The lower half of a robotic mower's hose-proof body carries the whole 12.3 kg machine; datum: ground under the front axle's middle, x forward, z up. It meets a lid and seal at z 170; two drive flanges (42 mm pilot, holes 56x42) at y ±127, z 124; a steering plate 68x128 under x -291, z 108; a battery 39x114x71 and its hatch under x -220, with the battery's M14 panel socket at (-220, 46, 183); a 69 mm cutter cup that slides 40 mm at x -100, its bellows clamped at z 113, its 8 mm rods at (-36, -14) and (-87, -64) and dial shaft at (-46, -55); a board 88x200 at x 68, z 138; charging strips at (132, ±15, 130); skirt lugs at (-341, ±55, 150) and (-238, ±139, 138); and bumper screws at y ±58, z 88. The nose takes 1 J knocks, and 100,000 are needed yearly.

So many seats in one sealed piece, at 100,000 a year, call for a moulding. Glass-filled polypropylene is stiff and unharmed by wet grass. The wall is 3.5 mm, with 2.4 mm ribs across the floor.

The mould parts on the rim's flange, and the sides lean 0.7° to release. Side cores form the two drive seats. There the screw bosses stand 9 mm outward and their holes are 10.8 mm deep, which leaves about 2 mm of wall: no screw opens a leak.

The battery gets its own well, closed above but for the plug's hole, so opening the hatch doesn't expose the electronics. Rods and dial shaft stand in blind sockets, for the same reason.

The bumper's screws pass through a 3.3 mm lip that hangs below the floor. Alone it would bend under a knock, so four webs run from it up the front wall to the flange. Ribs likewise tie the skirt's posts to the wall.

The part in build123d (millimetres):

```python
"""Tub."""

import math
from functools import cache
from build123d import *

WHEEL_R = 124
REAR_X = -291
DISC_X = -100
LIFT = 40
DIAL_X = -46
DIAL_Y = -55
WALL = 3
BODY_WALL = 3.5
PILOT, CLEAR, BOSS = 2.9, 3.9, 8                 # for 3.5 mm screws
BIG_PILOT, BIG_CLEAR, BIG_BOSS = 3.5, 4.6, 9.6   # for 4.2 mm screws
SMALL_PILOT = 2.45
SMALL_BOSS = 6.4
PIN_DRAFT = 0.55                                 # of core pins and of faces that seat
SKIRT_LUGS = [(x, s * y, z) for x, y, z in ((-341, 55, 150), (-238, 139, 138)) for s in (1, -1)]   # x, y, top
BUMPER_SCREWS = (58, 88)                          # y, z
TUB_BACK, TUB_Y, FLOOR_Z, RIM_Z, TUB_DRAFT = -331, 126, 108, 170, 0.7
TUB = [(TUB_BACK, -TUB_Y, 65), (122, -TUB_Y, 18), (152, 0, 330), (122, TUB_Y, 18), (TUB_BACK, TUB_Y, 65)]
FLANGE = [(TUB_BACK - 17, -TUB_Y - 17, 82), (133.5, -TUB_Y - 17, 33), (167.5, 0, 345), (133.5, TUB_Y + 17, 33), (TUB_BACK - 17, TUB_Y + 17, 82)]
RIM_SCREWS = [(TUB_BACK - 11, 0), *((x, s * y) for x, y in ((-320, 115), *((x, TUB_Y + 11) for x in (-262, -158, -53, 52)), (128, 128), (151, 36)) for s in (1, -1))]
PEGS, PEG_D, PEG_TOP = [(-222, s * (TUB_Y + 11.5)) for s in (1, -1)], 5, 184   # they find the cover before the rods do
CRADLE, CRADLE_Y, CRADLE_D = [(45, FLOOR_Z), (26, FLOOR_Z - 7)], 98, 52   # the bulge under each drive: x, z of its slope, its inner end, its barrel
NAME_PLATE = [(18, 56), (78, 56, 3), (78, -56, 3), (23, -56), (18, -51)]   # sunk in the floor
SPRUE_MARK, FLOOR_PADS = (42, 0), [(-283, 108, FLOOR_Z), (-161, 109, FLOOR_Z + 5)]
CUTTER_BAY = [(-170, 116, 10), (-58, 116, 8), (-58, 70, 8), (-32, 66, 12), (-32, 31, 3), (-5, 31, 20)]   # half of the raised floor over the guard
BAY_Z, DOCK_BAY, DOCK_Z = 113, (84, 80), 130      # roof of that bay; the dock's recess starts here, so wide, with its roof here
BATTERY_X, BATTERY, BATTERY_TOP = -220, (39, 114), 183   # middle, plan, roof of its well
BATTERY_PLUG = 46                                 # y of the pack's plug, which mates as the pack goes in
HATCH_SCREWS = [(-267, 94), (-221, 94), (-251.5, 42), (-251.5, -42), (-269, -98), (-195, -109)]
BOARD_X = 68
BOARD_Z = 138
BOARD_HOLES = [(x, y) for x in (-38, 38) for y in (-92, 92)] + [(-38, -31), (-38, 31), (6, -48), (6, 48)]
CONTACT_X, CONTACT_Y, LIP_X = 132, 15, 132        # charging contacts; the lip behind the bumper
LIP_WEBS, LIP_COVE = [(152, 47.5), (149, 65)], 3  # front edge and y of the webs on each half of that lip; the blend behind its root
MOUNT_Y = 127
BLOCK = (74, 60)
DRIVE_BOLTS = [(x, y) for x in (-28, 28) for y in (-21, 21)]
GEAR_D = 36
DRIVE_PILOT = 42
DRIVE_BOSS = 9
PLATE_SCREWS = [(x, y) for x in (-22, 22) for y in (-57, 57)] + [(x, y) for x in (-29, 29) for y in (-30, 30)]
PLATE_WINDOW = (42, 94)                           # opening in the floor
CUP_D = 69
CUP_TOP = 202
PIN_Z = 172
ROD_X = 55
ROD_Y = 36
GUIDE = (PIN_Z - 5, CUP_TOP + 6)                  # the ends of the cutter cup's two guides, at the top of its travel
CLAMP_R = 55.5
CAM_FOOT = 123
CAM_WAY = math.degrees(math.atan2(DIAL_Y, DIAL_X - DISC_X))   # from the cutter's axis to the dial's


def tan(degrees):
    return math.tan(math.radians(degrees))


def polar(r, degrees, x=0, y=0):
    return x + r * math.cos(math.radians(degrees)), y + r * math.sin(math.radians(degrees))


def outline(points, at=0, inset=0, plane=Plane.XY):
    """The edges of a polygon of (u, v) or (u, v, corner radius), moved in by inset, at that height over the plane."""
    flat = [Vector(p[0], p[1]) for p in points]
    hand = math.copysign(1, sum(a.cross(b).Z for a, b in zip(flat, flat[1:] + flat[:1])))
    edges, ends = [], []
    for k, p in enumerate(points):
        u, v = (flat[k] - flat[k - 1]).normalized(), (flat[(k + 1) % len(flat)] - flat[k]).normalized()
        nu, nv = Vector(-u.Y, u.X) * hand, Vector(-v.Y, v.X) * hand
        corner = flat[k] + (nu + nv) * (inset / (1 + nu.dot(nv))) + Vector(0, 0, at)
        if len(p) > 2 and p[2]:
            r = max(p[2] - inset * math.copysign(1, u.cross(v).Z * hand), 0.4)
            half = math.acos(u.dot(v)) / 2
            middle = corner + (v - u).normalized() * (r / math.cos(half) - r)
            ends.append((corner - u * r * math.tan(half), middle, corner + v * r * math.tan(half)))
        else:
            ends.append((corner,))
    for here, after in zip(ends, ends[1:] + ends[:1]):
        if len(here) == 3:
            edges.append(Edge.make_three_point_arc(*map(plane.from_local_coords, here)))
        edges.append(Edge.make_line(plane.from_local_coords(here[-1]), plane.from_local_coords(after[0])))
    return edges


def sketch(points, at=0, inset=0, plane=Plane.XY):
    return Face(Wire(outline(points, at, inset, plane)))


def oblong(x, y, length, width, r=0):
    return [(x + u * length / 2, y + v * width / 2, r) for u, v in ((-1, -1), (1, -1), (1, 1), (-1, 1))]


def both_sides(half):
    """A whole outline from its half at v >= 0."""
    return [*half, *((p[0], -p[1], *p[2:]) for p in reversed(half) if p[1])]


def tapered(*outlines):
    """A solid through flat outlines with like edges; its sides are true planes and cones wherever they can be."""
    def side(a, b):
        corners = [a @ 0, a @ 1, b @ 1, b @ 0]
        if a.geom_type == GeomType.LINE and (a % 0).cross(b % 0).length < 1e-9:
            return Face(Wire.make_polygon(corners))
        if a.geom_type == GeomType.CIRCLE and (b.arc_center - a.arc_center).cross(a.normal()).length < 1e-7 and (a % 0).cross(b % 0).length < 1e-9:
            way = (a @ 0 - a.arc_center).cross(a % 0)
            return Face.revolve(Edge.make_line(a @ 0, b @ 0), math.degrees(a.length / a.radius), Axis(a.arc_center, way))
        return Face.make_surface_from_curves(a, b)
    sides = [side(a, b) for low, high in zip(outlines, outlines[1:]) for a, b in zip(low, high)]
    return Solid(Shell([*sides, Face(Wire(outlines[0])), Face(Wire(outlines[-1]))])).fix()


def block(points, z0, z1, draft=0, inset=0, plane=Plane.XY):
    """The outline extruded from z0 to z1, narrowing by the draft."""
    if not draft:
        return Solid.extrude(sketch(points, z0, inset, plane), plane.z_dir * (z1 - z0))
    return tapered(outline(points, z0, inset, plane), outline(points, z1, inset + abs(z1 - z0) * tan(draft), plane))


def post(x, y, z0, z1, d, draft=0, plane=Plane.XY):
    """A round boss or hole, d across at z0, narrowing by the draft toward z1."""
    at = Plane(plane.from_local_coords((x, y, z0)), x_dir=plane.x_dir, z_dir=plane.z_dir * math.copysign(1, z1 - z0))
    h = abs(z1 - z0)
    return Solid.make_cone(d / 2, d / 2 - h * tan(draft), h, at) if draft else Solid.make_cylinder(d / 2, h, at)


def cored(x, y, z0, z1, d=PILOT, plane=Plane.XY):
    """The hole that a core pin leaves, d across at its mouth z0."""
    return post(x, y, z0, z1, d, PIN_DRAFT, plane)


def rib(a, b, z0, z1, t, draft=0.6, plane=Plane.XY):
    """A straight rib from a to b, t thick at its root z0."""
    n = Vector(a[1] - b[1], b[0] - a[0]).normalized() * (t / 2)
    return block([(p[0] + s * n.X, p[1] + s * n.Y) for p, s in ((a, -1), (b, -1), (b, 1), (a, 1))], z0, z1, draft, plane=plane)


def section(points):
    """A profile of (radius, z) or (radius, z, corner radius), to revolve about z."""
    return sketch(points, plane=Plane.XZ)


def turned(points, x=0, y=0):
    return Pos(x, y) * Solid.revolve(section(points), 360, Axis.Z)


def one(shape):
    """The piece as a single solid, built in place."""
    solids = shape.solids()
    assert len(solids) == 1, f"{len(solids)} solids: {[(round(s.volume, 1), s.center()) for s in solids]}"
    return solids[0]


ACROSS = Plane.XZ.offset(-250)   # side outlines are drawn here and run 500 through the mower
FRONT = Plane((0, 0, 0), x_dir=(0, 0, 1), z_dir=(1, 0, 0))   # front outlines: u is z, v runs across, and the height is x
RODS = [polar(math.hypot(ROD_X, ROD_Y), CAM_WAY + s * math.degrees(math.atan2(ROD_Y, ROD_X)), DISC_X) for s in (1, -1)]
ROD_FOOT = BAY_Z + 4
ROD_SOCKET = 8.35
CLAMP_SCREWS = [polar(CLAMP_R, CAM_WAY + 60 * k) for k in range(6)]
POCKET_Z = 93
FLOOR_RIBS = [(-182, -1, -182, 124), (-233, 61, -233, 124), (-292, 76, -292, 118), (-326, 76, -182, 76), (50, -1, 50, 124), (92, 42, 92, 124), (50, 70, 132, 70), (50, 18, 82, 18), (50, 108, 123, 108)]   # of each side
LOOM_Z, LEFT_LOOMS = 160, [(96, 4), (104, 3), (111, 2.5)]   # y and diameter of the cables along the left wall
RIGHT_LOOMS = [(100, 4.5), (109, 2.5)]
COMBS = [(-205, 1, LEFT_LOOMS), (-75, 1, LEFT_LOOMS), (-205, -1, RIGHT_LOOMS[1:]), (-75, -1, RIGHT_LOOMS)]   # x, side and cables


def socket_hole(x, y, z0, z1, d, lead):
    """A cored hole for a rod or shaft, with a lead-in at its mouth z0."""
    return cored(x, y, z0, z1, d) + post(x, y, z0, z0 + math.copysign(lead * 2, z1 - z0), d + 2 * lead, 35)


def comb(x, side, cables):
    """A rib on the side wall whose slots grip the cables."""
    slots = [block([(side * (y + u * (d / 2 - 0.15 + lean)), z) for u, z, lean in ((-1, LOOM_Z - 3, 0), (1, LOOM_Z - 3, 0), (1, LOOM_Z + 7, 0.12), (-1, LOOM_Z + 7, 0.12))], x - 3, x + 3, plane=Plane.YZ) for y, d in cables]
    return (rib((x, side * 89), (x, side * TUB_Y), FLOOR_Z, LOOM_Z + 6, 3.2) & tub_body(BODY_WALL / 2)) - slots


@cache
def tub_body(depth=0):
    """The tub's outer form, or the form that lies so much inside it."""
    lean = (RIM_Z - FLOOR_Z) * tan(TUB_DRAFT)
    rows = [(RIM_Z + depth, depth), (FLOOR_Z + 2.5 + depth * 0.8, depth + lean), (FLOOR_Z + depth, depth * 0.8 + lean + 2.5)]
    body = tapered(*(outline(TUB, z, inset) for z, inset in rows))
    for s in (1, -1):
        ends = -s * (CRADLE_Y + depth), -s * (TUB_Y - 1 - depth * 0.75)
        slope = [*CRADLE, *((-x, z) for x, z in CRADLE[::-1]), (-CRADLE[0][0], WHEEL_R), (CRADLE[0][0], WHEEL_R)]
        trough = post(0, WHEEL_R, -s * (33 + depth), -s * 104, GEAR_D + 8 - 2 * depth, plane=Plane.XZ)
        body = body.fuse(block(slope, *ends, 0, depth, Plane.XZ)).fuse(post(0, WHEEL_R, *ends, CRADLE_D - 2 * depth, plane=Plane.XZ)).fuse(trough)
        if depth:
            body = body.fuse(block(oblong(0, s * (MOUNT_Y - 14), BLOCK[0] + 20, 28, 4), RIM_Z + depth, FLOOR_Z + depth, TUB_DRAFT, depth))
    return one(body - block(both_sides(CUTTER_BAY), FLOOR_Z - 1, BAY_Z + depth, 20, -depth * 1.2)
               - block(oblong(DOCK_BAY[0] + 50, 0, 100, DOCK_BAY[1], 10), FLOOR_Z - 1, DOCK_Z + depth, 4, -depth))


def battery_well(depth=0):
    return block(oblong(BATTERY_X, 0, BATTERY[0] + 3, BATTERY[1] + 3, 3), FLOOR_Z + (depth or -1), BATTERY_TOP + depth, 0.65, -depth)


def inside_bosses():
    """x, y, underside of the floor and top of the blind bosses that take screws from below."""
    return [*((x, y, FLOOR_Z, FLOOR_Z + 14) for x, y in HATCH_SCREWS + [(REAR_X + x, y) for x, y in PLATE_SCREWS]), *((DISC_X + x, y, BAY_Z, CAM_FOOT - 0.5) for x, y in CLAMP_SCREWS)]


def front_lip(side):
    line = [(LIP_X, 45), (LIP_X, 64), (121, 100)]
    def level(z, cove=0):
        plan = [(x - cove * (x == LIP_X), side * y) for x, y in line] + [(x + WALL, side * y) for x, y in line[::-1]]
        return outline(plan, z, (FLOOR_Z + 2 - z) * tan(0.5) - 0.35)
    return tapered(level(FLOOR_Z + 2, LIP_COVE + 2), level(FLOOR_Z - LIP_COVE), level(75)) - block([(110, 70), (131, 70), (128, 89), (110, 91)], 0, 500, plane=ACROSS)


def lip_web(x, y, root):
    """It runs from the lip up the front wall to the flange, and takes a knock on the bumper into them."""
    foot, knee = BUMPER_SCREWS[1] - 10, (LIP_X + 9, BUMPER_SCREWS[1] + 2)
    side = [(LIP_X + 1, foot), (LIP_X + WALL + 1.5, foot), knee, (x - 0.6, FLOOR_Z), (x, root), (LIP_X + 1, root)]
    return block(side, -y - 2, -y + 2, plane=Plane.XZ) & rib((LIP_X - 1, y), (x + 2, y), root, foot, BODY_WALL, PIN_DRAFT)


def tail_grip(root, foot):
    """The ribs of the carrying grip under the tail, and the rails that join their ends."""
    rail, corner, centre = TUB_BACK - 15.7, TUB[0][2], (TUB_BACK + TUB[0][2], TUB_Y - TUB[0][2])
    ribs = [rib((TUB_BACK + 2, y), (rail, y), root, foot, 2.4) for y in range(-42, 43, 12)] + [rib((rail, -43.5), (rail, 43.5), root, foot - 0.5, 2)]
    bow = Solid.revolve(section([(corner + 11.8, root), (corner + 14.2, root), (corner + 14, foot - 0.5), (corner + 12, foot - 0.5)]), 29, Axis.Z)
    for s in (1, -1):
        ribs += [rib(polar(corner - 2, s * a, centre[0], s * centre[1]), polar(corner + 13, s * a, centre[0], s * centre[1]), root, foot, 2.4) for a in (150, 163, 176)]
        ribs.append(Pos(centre[0], s * centre[1]) * Rot(0, 0, s * 163 - 14.5) * bow)
    return ribs


def rim_rib(x, y, root, foot, t=2):
    """From a boss under the rim to the wall."""
    wall = Wire(outline(TUB, 0, 2)).closest_points(Vertex(x, y, 0))[0]
    return rib((x, y), (wall.X, wall.Y), root, foot, t)


def drive_seat(side, top):
    """The flat that a drive's flange lies on, and its four blind bosses."""
    plate = tapered(*(outline(oblong(0, side * (MOUNT_Y - thick / 2), BLOCK[0] + more, thick), z) for z, thick, more in ((POCKET_Z, BODY_WALL, 6), (top, BODY_WALL + 1.2, 8))))
    return [plate, *(post(x, WHEEL_R + z, -side * MOUNT_Y, -side * (MOUNT_Y + DRIVE_BOSS), BIG_BOSS, 1.5, Plane.XZ) for x, z in DRIVE_BOLTS)]


HATCH_SEAL = (BATTERY_X + 2, 0, 58.6, 155.6, 7.8)   # middle, plan and corner of its gasket
GASKET_W = 3.6
GASKET_GROOVE = 1
HATCH_GLAND = 0.8


def seal_groove(seal, floor=FLOOR_Z - GASKET_GROOVE):
    """The groove for a gasket, from the underside of the tub's floor to its own."""
    return block(oblong(*seal), floor, FLOOR_Z, 0, -0.4) - block(oblong(*seal), floor, FLOOR_Z, 0, GASKET_W + 0.4)


flange, posts, contacts = RIM_Z - 2 * WALL, [(BOARD_X + x, y) for x, y in BOARD_HOLES], (CONTACT_Y, -CONTACT_Y)
with BuildPart() as tub:
    add(tub_body())
    add([block(FLANGE, flange + WALL, flange, 2), block(TUB, flange + 1, RIM_Z, 0, -6.4) - block(TUB, flange, RIM_Z, 0, -4), *drive_seat(1, flange + 1), *drive_seat(-1, flange + 1)])
    add([*(post(x, y, RIM_Z, flange - 4, BOSS + 1.4, 1) for x, y in RIM_SCREWS), *(post(x, y, flange + 1, z, BOSS, 0.6) for x, y, z in SKIRT_LUGS),
         *(rim_rib(x, y, flange + 1, flange - 3.5) for x, y in RIM_SCREWS), *tail_grip(flange + 1, 152), front_lip(1), front_lip(-1),
         *(rim_rib(x, y, flange + 1, z + 0.5, 2.6) for x, y, z in SKIRT_LUGS), *(lip_web(x, s * y, flange + 1) for x, y in LIP_WEBS for s in (1, -1)),
         *(turned([(0, flange + 1), (PEG_D / 2 + 0.1, flange + 1), (PEG_D / 2, RIM_Z + BODY_WALL), (1.1, PEG_TOP), (0, PEG_TOP)], x, y) for x, y in PEGS),
         *(rib((DOCK_BAY[0] + 6, y + v), (CONTACT_X + 7, y + v), DOCK_Z + 1, DOCK_Z - 1.5, 1.6) for y in contacts for v in (-4.5, 4.5))])
    add(tub_body(BODY_WALL), mode=Mode.SUBTRACT)
    add([battery_well(BODY_WALL), *(post(x, y, floor + 2, z, BOSS, 1) for x, y, floor, z in inside_bosses()),
         *(post(x, y, FLOOR_Z + 2, BOARD_Z, SMALL_BOSS + 0.6, 0.6) for x, y in posts), *(post(x, y, BAY_Z + 2, GUIDE[0] - LIFT - 0.5, 14.4, 1) for x, y in RODS),
         post(DIAL_X, DIAL_Y, BAY_Z + 2, CAM_FOOT - 1, 14.4, 1)])
    add([rib((x0, s * y0), (x1, s * y1), FLOOR_Z + 2, FLOOR_Z + 19, 2.4) for x0, y0, x1, y1 in FLOOR_RIBS for s in (1, -1)])
    add([comb(*place) for place in COMBS])
    add([battery_well(), seal_groove(HATCH_SEAL, FLOOR_Z + HATCH_GLAND), block(oblong(REAR_X, 0, *PLATE_WINDOW, 6), FLOOR_Z - 1, FLOOR_Z + 4), post(DISC_X, 0, BAY_Z - 1, BAY_Z + BODY_WALL + 1, CUP_D + 2, 1),
         post(BATTERY_X, BATTERY_PLUG, BATTERY_TOP - 1, BATTERY_TOP + 4, 14.3), socket_hole(DIAL_X, DIAL_Y, CAM_FOOT - 1, ROD_FOOT - 0.05, 8.3, 0.8),
         *(socket_hole(x, y, GUIDE[0] - LIFT - 0.5, ROD_FOOT, ROD_SOCKET, 0.8) for x, y in RODS),
         *(cored(x, y, floor - 1, z - 1.8) for x, y, floor, z in inside_bosses()), *(cored(x, y, BOARD_Z, FLOOR_Z + BODY_WALL + 2, SMALL_PILOT) for x, y in posts),
         *(cored(x, y, flange - 5, RIM_Z, CLEAR + 0.1) for x, y in RIM_SCREWS), *(cored(x, y, z, flange) for x, y, z in SKIRT_LUGS),
         *(post(CONTACT_X, y, DOCK_Z, DOCK_Z + z, d) for y in contacts for z, d in ((4, 3.2), (0.75, 6.1))),   # with a seat for ORING 4x1
         *(block(oblong(70, y, 2 * (BUMPER_SCREWS[1] - 67.6), BIG_CLEAR, 2.2), LIP_X - 2, LIP_X + 5, plane=FRONT) for y in (BUMPER_SCREWS[0], -BUMPER_SCREWS[0])),
         *(post(0, WHEEL_R, s * (MOUNT_Y - 6), s * (MOUNT_Y + 1), DRIVE_PILOT + 0.5, plane=Plane.XZ) for s in (1, -1)),
         *(cored(x, WHEEL_R + z, s * (MOUNT_Y + DRIVE_BOSS), s * (MOUNT_Y - 1.8), BIG_PILOT, Plane.XZ) for s in (1, -1) for x, z in DRIVE_BOLTS)], mode=Mode.SUBTRACT)
    add([block(NAME_PLATE, FLOOR_Z - 1, FLOOR_Z + 0.3), post(*SPRUE_MARK, FLOOR_Z - 1, FLOOR_Z + 0.7, 12), *(block(oblong(x, y, 5, 10), z - 1, z + 0.8) for x, y, z in FLOOR_PADS),
         *(block(oblong(112, y, 7.5, 5.5, 2.6), DOCK_Z - 1, DOCK_Z + 1.2) for y in (6, -6))], mode=Mode.SUBTRACT)

result = one(tub.part)
```
